A smoke and air sensor in a robot's flank must breathe outside air only, though cooling air blows about inside the body. This part separates the two.

Datum: the centre of a window in the body's left wall.
- Window: 60 mm long and 32 mm high, with 6 mm corners. The wall is 3 mm ABS and slightly curved.
- A slotted trim strip covers the window outside. Its lowest slot begins 14 mm below the centre. Rain can blow in.
- The sensor weighs 40 g. It goes in from inside the body: a 22 mm shank, 12 mm long, behind a 36 mm head 16 mm high.
- A relay stands about 60 mm inboard of the wall.
- No holes or screws may show outside.
- 120 a year.

The hood is a small box, open toward the window and bonded round it by its rim. The inside matches the window's 60 × 32 mm, so nothing narrows the way for smoke. Walls of 3 mm give the rim enough width for adhesive, and the rim follows the wall's curve with 0.1 mm left for the film.

The back lies about 25 mm inboard. With the sensor's head that makes 41 mm, clear of the relay. A 22.4 mm hole in the back takes the shank, and the head seats on the 66 × 38 mm back face. Sealant under the head, all the way round, holds the sensor and shuts the 0.2 mm gap round its shank against the cooling air.

Rain runs out through the lowest slot. At most 2 mm of water stays on the floor, which is 5 mm below the shank.

It is printed in ASA, which stands weather and bonds to ABS. It lies on its flat back, so it needs no supports.

CAD program (FreeCAD, mm):

```python
"""Sensor hood. Shuts the left rear grille off from the cooling air, so that the air sensor breathes only what is outside; rain runs out again.
x is the robot's right, y is forward, z is up; the origin is on the ground in the robot's middle. The window's centre is at about (-277, -108, 398)."""

import math
import FreeCAD as App
import Part
from FreeCAD import Vector

PAN_Y = 80
BODY = (
    (303, 419, 0, -449, 60, 60, 60, 6, 6, 10, 7, 0),
    (298, 414, 0, -435, 170, 180, 190, 6, 6, 10, 7, 0),
    (291, 409, 0, -419, 270, 300, 310, 6, 6, 10, 7, 0),
    (281, 406, 0, -404, 335, 390, 400, 6, 6, 10, 7, 0),
    (275, 405, 0, -397, 366, 430, 444, 6, 5.8, 10, 7, 0),
    (268, 400, 0, -388, 386, 449, 464, 6, 5.4, 10, 7, 0),
    (252, 378, 15, -345, 428, 477, 485, 5.6, 4.6, 8, 6, 0),
    (227, 322, 45, -258, 476, 510, 510, 5.2, 3.6, 4, 2, 0),
    (205, 272, PAN_Y, -176, 512, 533, 534, 4.4, 2.9, 0, 0, 0),
    (196, 251, PAN_Y, -148, 546, 554, 556, 4, 2.9, 0, 0, 0),
    (192, 244, PAN_Y, -140, 582, 582, 582, 4, 2.9, 0, 0, 0),
    (190, 240, PAN_Y, -136, 616, 616, 616, 4, 2.8, 0, 0, 0))
WALL = 3
BOND = 0.1
LIP_RISE = (130, 180)  # half widths between which a form's middle rises; BODY's rise is 0, so this changes nothing here
GRILLES = (118, -108)
GRILLE_Z = 398
GRILLE_SLOT = (56, 4)
GRILLE_PITCH = 8
GRILLE_WINDOW = (GRILLE_SLOT[0] + 4, 4 * GRILLE_PITCH)  # in the body behind the slots
HOOD_X, PROBE = 250, (22, 12, 36, 16)  # back of the hood behind the left rear grille; the air sensor's shank, depth, head and height
RIGHT = Vector(1, 0, 0)


def prism(width, height, radius, origin, start, end):
    """A rectangle with rounded corners, centred on the origin and drawn out along x from start down to end."""
    corner = origin + Vector(end, -width / 2, -height / 2)
    box = Part.makeBox(start - end, width, height, corner)
    return box.makeFillet(radius, [e for e in box.Edges if e.BoundBox.XLength > 1])


def form_point(rows, s, turn):
    """The point of a form at row s (which may lie between rows) and at an angle round its section."""
    k = min(max(int(s), 0), len(rows) - 2)
    t = s - k
    ends = [[2 * a - b for a, b in zip(rows[i], rows[j])] for i, j in ((0, 1), (-1, -2))]
    weights = ((1 - t) ** 3, 3 * t**3 - 6 * t * t + 4, 1 + 3 * t + 3 * t * t - 3 * t**3, t**3)
    row = [sum(w * v for w, v in zip(weights, column)) / 6 for column in zip(*[ends[0], *rows, ends[1]][k:k + 4])]
    half, front, mid, rear, z_front, z_side, z_rear, n_front, n_rear, side_crown, end_crown, rise = row
    cos, sin = math.cos(turn), math.sin(turn)
    n, reach = (n_front, front - mid) if sin > 0 else (n_rear, mid - rear)
    radius = (abs(cos) ** n + abs(sin) ** n) ** (-1 / n)
    u, v = radius * cos, radius * sin
    x = half * u * (1 - side_crown / 100 * v * v)
    step = min(max((LIP_RISE[1] - abs(x)) / (LIP_RISE[1] - LIP_RISE[0]), 0), 1)
    z = z_side + (z_front - z_rear) / 2 * v + ((z_front + z_rear) / 2 - z_side) * v * v + rise * step * step * (3 - 2 * step)
    return Vector(x, mid + reach * v * (1 - end_crown / 100 * u * u), z)


def form_normal(rows, s, turn):
    along = form_point(rows, s, turn + 0.01) - form_point(rows, s, turn - 0.01)
    normal = along.cross(form_point(rows, s + 0.01, turn) - form_point(rows, s - 0.01, turn))
    normal.normalize()
    return normal


def form(rows, inset, points=48):
    """The solid of a form, lofted through three sections a row; inset moves its skin inward."""
    sections, last = [], 3 * (len(rows) - 1)
    turns = [2 * math.pi * k / points for k in range(points)]
    for i in range(last + 1):
        ring = [form_point(rows, i / 3, turn) - form_normal(rows, i / 3, turn) * inset for turn in turns]
        if i in (0, last):
            level = sum(p.z for p in ring) / points
            ring = [Vector(p.x, p.y, level) for p in ring]
        curve = Part.BSplineCurve()
        curve.interpolate(Points=ring, PeriodicFlag=True, Parameters=[float(k) for k in range(points + 1)])
        sections.append(Part.Wire([curve.toShape()]))
    return Part.makeLoft(sections, True, False, False, 8)


AIR_SENSOR = Vector(-HOOD_X, GRILLES[1], GRILLE_Z)

hood = form(BODY, WALL + BOND).common(prism(*(size + 2 * WALL for size in GRILLE_WINDOW), 6 + WALL, AIR_SENSOR, 0, -60))
hood = hood.cut(prism(*GRILLE_WINDOW, 6, AIR_SENSOR, -WALL, -60))
hood = hood.cut(Part.makeCylinder((PROBE[0] + 0.4) / 2, 10, AIR_SENSOR - RIGHT * 5, RIGHT))

result = hood
Part.show(result)
```
